- Carries and drives both rear wheels of a 0.25 kg bumper car. Peak torque 32 mN·m, speed 625 rpm, constant knocks on the tyres.
- Datum: the car's centre plane, x to the left.
- Bearings: greased plastic saddles, 3.2 mm bore, ending at x = ±31.4. They are split, so the axle is laid in from above.
- Rims: blind 2.98 mm bores that grip from x = ±34.7 to ±44, pressed on last. The tyres' middles are at x = ±41.
- Gear: 3.38 mm bore, 7 mm long, its right face at x = 9.5. It is pushed on from the left end and must not slip or shift to the right.
- Gearbox walls at x = 2.7 and 17.5, with 3.6 mm passages.
- 100,000 a year, dry.

Torque hardly matters here: 32 N·mm in a 3 mm bar is 16 × 32 / (π × 27) = 6 MPa. The knocks decide the size. From the bearing's end to the tyre's middle is 9.6 mm, and C45 at about 500 MPa then takes 2.65 mm³ × 500 / 9.6 ≈ 138 N on one wheel before it bends. A 2 mm axle would take only 41 N.

The axle is 88 mm long with chamfered ends. Knurls drive both rims, and the gear has to pass the left one unharmed, so it gets a seat of its own, 3.4 mm thick and 7 mm long, also knurled. A collar of 4.6 × 1.2 mm beside it sets the gear's place.

Turned from 4.6 mm bar, over half the steel would end as swarf. At 100,000 a year I have it cold-headed from 3 mm wire: one blow gathers the seat, the next forms the collar.

The part in FreeCAD (millimetres):

```python
"""Rear axle, drawn upright: z here is the brief's x, to the car's left from its centre plane. Knurled under the gear and both rims; the rims' hubs locate it between its bearings."""

import FreeCAD as App
import Part
from FreeCAD import Vector

AXLE_D = 3
AXLE_LENGTH = 88
GEAR_SEAT_D, GEAR_SEAT, COLLAR_D, COLLAR = 3.4, 7, 4.6, 1.2  # on the axle; the gear's bore clears the rims' knurls
DRIVE_X = 1


def turned(points):
    """A half section (r, z), revolved about an upright axis."""
    outline = Part.makePolygon([Vector(r, 0, z) for r, z in [*points, points[0]]])
    return Part.Face(outline).revolve(Vector(0, 0, 0), Vector(0, 0, 1), 360)


AXLE_GEAR_AT = DRIVE_X + 8.5


def pointed(r, z, way):
    """The chamfered end of a pin's half section."""
    return [(0, z), (r - 0.25, z), (r, z + 0.4 * way)][::way]


AXLE_PROFILE = [*pointed(AXLE_D / 2, -AXLE_LENGTH / 2, 1), (AXLE_D / 2, AXLE_GEAR_AT - COLLAR), (COLLAR_D / 2, AXLE_GEAR_AT - COLLAR), (COLLAR_D / 2, AXLE_GEAR_AT),
                (GEAR_SEAT_D / 2, AXLE_GEAR_AT), (GEAR_SEAT_D / 2, AXLE_GEAR_AT + GEAR_SEAT - 0.5), (AXLE_D / 2, AXLE_GEAR_AT + GEAR_SEAT), *pointed(AXLE_D / 2, AXLE_LENGTH / 2, -1)]

axle = turned(AXLE_PROFILE)

result = axle
Part.show(result)
```
